Each arm of our robot hangs on a lift carriage, by the housing of its first drive. The carriage holds the lower half of that housing; please design the upper half of the grip. An arm must come off without dismantling the lift.

The datum is the drive's axis, with z = 0 at the carriage's inner face. The carriage is 12 mm thick. Its seat ends level with the axis, and there it offers two upward M5 threads at x = ±45, z = 6. Above them it leaves a gap 109 mm wide. The housing has a ring groove centred at z = 9, 6 mm wide, with a 75 mm root between 79 mm ribs. The groove's inner flank is square and the outer one slopes at 30°. Only the area above is open to tools.

The drive reacts up to 87 Nm about its axis, and the outstretched arm bends the grip with a similar moment. No play is allowed. 20 a year.

With access only from above, the grip becomes a half ring that drops on and is drawn down by two long M5 screws. Its outline is laser cut from 12 mm 6061-T6 plate, the same thickness as the carriage. Only the seat and holes need machining.

The seat is a 6 mm land with a 75.4 mm bore. Its outer flank slopes at 30°, so tightening presses the land against the groove's square flank and removes the play. The bore stays 0.2 mm off the groove's root. Beside the land, an 80 mm recess clears the drive's inner rib.

The half ring ends 0.3 mm above the axis, so the screws load the wedge and not the carriage. Ears 21 mm high guide the screws, and at 101 mm overall they fit the 109 mm gap. The ring is 44 mm in outside radius, which leaves 6.3 mm over the land.

CAD program (build123d, mm):

```python
"""Shoulder clamp. z runs along the drive's axis, and y points up."""

import math
from types import SimpleNamespace as Sizes
from build123d import *

LARGE = Sizes(name="large", housing="large", size=20, ratio=120, rated=40, peak=87, speed=150, seat=75, waist=75, out_seat=75, gauge_z=-27.2, rib=2, groove_z=-32,
              main=(60, 71, 5), main_z=5, nose_z=14.5, pitch=0.75, seal=(35, 42, 4), cup=51, boss=32, shrink=0.06, pilot=16, hub_circle=24, hub_screws=8, hub_screw=(5, 18), backing=6,
              ring=70, ring_z=(-18.5, -11), ring_circle=62, ring_screws=12, ring_screw=(3, 16), flange=3, front=(15, 24, 5), journal=18,
              register=(53, 56), front_boss=33, plate_screw=6,
              stator=(34, 50, 20), stack=14, stator_z=-22.5, rim=61, rim_bore=50.5, cover_z=-46, stud=3, web=1.2, web_z=-18.5, slit=29, key=(5, 3))
LAND = 6
WEDGE_ANGLE = 30
WEDGE_INSET = 0.8
ROOT_PLAY = 0.4
CARRIAGE_T = 12
CLAMP_SCREW_Y = 45
X = (1, 0, 0)
Z = (0, 0, 1)
METRIC = {2: (0.4, 2.4, 3.8), 2.5: (0.45, 2.9, 4.5), 3: (0.5, 3.4, 5.5), 4: (0.7, 4.5, 7), 5: (0.8, 5.5, 8.5), 6: (1, 6.6, 10), 8: (1.25, 9, 13), 10: (1.5, 11, 16)}
CUT = Mode.SUBTRACT


def profile(*corners):
    """The half section of a turned piece from (diameter, z); a third number chamfers that corner."""
    points = []
    for k, (d, z, *edge) in enumerate(corners):
        here = Vector(d / 2, z)
        beside = [Vector(c[0] / 2, c[1]) for c in (corners[k - 1], corners[(k + 1) % len(corners)])]
        points += [here + (p - here).normalized() * edge[0] for p in beside] if edge else [here]
    return Face(Wire.make_polygon([(p.X, 0, p.Y) for p in points]))


def barrel(d, start, end):
    way = Vector(end) - Vector(start)
    return Solid.make_cylinder(d / 2, way.length, Plane(start, z_dir=way))


def face_at(z, way=1):
    """A face square to the z axis that looks along it (1) or against it (-1)."""
    return Plane((0, 0, z), x_dir=(1, 0, 0), z_dir=(0, 0, way))


def drill(face, spots, d, depth):
    add([barrel(d, face.from_local_coords((*p, 0)), face.from_local_coords((*p, -depth))) for p in spots], mode=CUT)


def clear(face, spots, m, depth):
    drill(face, spots, METRIC[m][1], depth)


def seat(drive, output, at, way, reach=55, keyed=1):
    """A machined land that wedges into the ring groove of a drive's output housing or gear housing.
    way points to its sloping flank; reach, keyed and key are not used in this part."""
    d = drive.out_seat if output else drive.seat
    return Sizes(d=d, bore=d + ROOT_PLAY, wedge=d + 2 * drive.rib - WEDGE_INSET, clear=d + 2 * drive.rib + 1, reach=reach, keyed=keyed, key=drive.key, out=way, face=Plane(at, x_dir=(0, 1, 0), z_dir=way))


def wedge_drop(outer, inner):
    return (outer - inner) / 2 * math.tan(math.radians(WEDGE_ANGLE))


def wedge_flank(s):
    """Slopes a land's outer flank. The other stays square and locates the drive"""
    top, outer, inner = LAND / 2, s.wedge + 0.4, s.d - 2
    high, low = top - wedge_drop(s.wedge, outer), top - wedge_drop(s.wedge, inner)
    add(s.face * Rot(0, 0, 60) * Solid.revolve(profile((inner, high), (outer, high), (inner, low)), 360, Axis.Z), mode=CUT)


RIB_ROOM = LARGE.seat + 2 * LARGE.rib + 1
CARRIAGE_SEAT = seat(LARGE, False, (0, 0, CARRIAGE_T - LAND / 2), Z)
CLAMP_EAR = 21


def shoulder_clamp_face(stock=0):
    with BuildSketch() as s:
        Circle(44)
        Rectangle(2 * CLAMP_SCREW_Y + 11, 2 * CLAMP_EAR)
        split(bisect_by=Plane.XZ.offset(-0.3), keep=Keep.BOTTOM)
        fillet([v for v in s.vertices() if abs(v.Y - CLAMP_EAR) < 0.01 and abs(v.X) < CLAMP_SCREW_Y], 3.5)
        Circle(CARRIAGE_SEAT.bore / 2 - stock, mode=CUT)
    return s.sketch


with BuildPart() as p:
    extrude(shoulder_clamp_face(), CARRIAGE_T)
    drill(face_at(0, -1), [(0, 0)], RIB_ROOM, CARRIAGE_T - LAND)
    wedge_flank(CARRIAGE_SEAT)
    clear(Plane((0, CLAMP_EAR, CARRIAGE_T / 2), X, (0, 1, 0)), [(-CLAMP_SCREW_Y, 0), (CLAMP_SCREW_Y, 0)], 5, CLAMP_EAR)

result = p.part
```
